On each side of a slope mower, a narrow steel shelf joins the electrics box to the track beam. Its rear edge is bare plate, and people push and pull there when they load the machine. The edge needs an upstand next to the box.

Requirements, measured outward from the box wall's outer face:
- The shelf is 4 mm mild steel. An inside bend of 4 mm radius joins it to the wall, and its top is flat from there to 102 mm.
- The upstand stiffens the edge beside the wall and takes a hand's push of 300 N at its top.
- No sharp corners where hands reach.
- Outdoors, in rain and wet grass.
- Two per mower, 600 a year.

A small plate standing on the shelf's edge is enough. I cut it by laser from 4 mm S235, the same thickness and steel as the shelf, so both heat alike when they are welded and the lip can be cut from the same sheet.

It is 42 mm long and 12 mm high. Set 1 mm beyond the bend, it stands on flat metal all along. A push of 300 N at the top bends its foot with 3.6 N m. The section there is 42 x 4² / 6 = 112 mm³, which gives 32 MPa, far below the steel's 235.

The two upper corners are rounded to 2 mm for the hands. The lower ones stay square, so that the weld runs the full length.

Those radii alone would leave the edges along both faces as sharp as the laser cuts them, and the hand pushes on them. So these are rounded to 0.5 mm, up both ends and over the top, before the lip is welded on. Only the foot's edges stay square, for the weld. It is then powder-coated together with the frame, against rust.

The model, in build123d:

```python
"""Shelf lip. Stands on the rear edge of a shelf.

Drawn lying flat: x = 0 is the lip's middle, 26 mm outward from the box wall's outer face,
y points up from the shelf's top, and z forward from its rear edge.
"""

import math
from build123d import *

def sin(degrees):
    return math.sin(math.radians(degrees))


def tan(degrees):
    return math.tan(math.radians(degrees))


CHEEK_T = 4
LIP_L = 42
LIP_H = 12
EDGE_R = 0.5  # where hands push
TOP = Plane.XY


def outline(corners):
    """A face from corners (x, y) or (x, y, radius)."""
    points, runs = [Vector(c[0], c[1]) for c in corners], []
    for k, p in enumerate(points):
        r = corners[k][2] if len(corners[k]) > 2 else 0
        a, b = (points[k - 1] - p).normalized(), (points[(k + 1) % len(points)] - p).normalized()
        half = a.get_angle(b) / 2
        runs.append([p + a * (r / tan(half)), p + (a + b).normalized() * (r / sin(half) - r), p + b * (r / tan(half))] if r else [p])
    edges = []
    for run, following in zip(runs, runs[1:] + runs[:1]):
        if len(run) > 1:
            edges.append(Edge.make_three_point_arc(*run))
        if (run[-1] - following[0]).length > 1e-5:
            edges.append(Edge.make_line(run[-1], following[0]))
    return Face(Wire(edges))


def between(plane, faces, a, b):
    """The arguments that extrude faces, drawn on a plane, from a to b along its normal."""
    return dict(to_extrude=[plane.offset(a) * f for f in (faces if isinstance(faces, list) else [faces])], amount=abs(b - a), dir=plane.z_dir * math.copysign(1, b - a))


with BuildPart() as p:
    extrude(**between(TOP, outline([(-LIP_L / 2, 0), (LIP_L / 2, 0), (LIP_L / 2, LIP_H, 2), (-LIP_L / 2, LIP_H, 2)]), 0, CHEEK_T))
    # the edges along both faces, but for the foot's, which are welded
    fillet([e for e in p.edges() if e.center().Y > 1 and abs(e.center().Z - CHEEK_T / 2) > 1], EDGE_R)

result = p.part
```
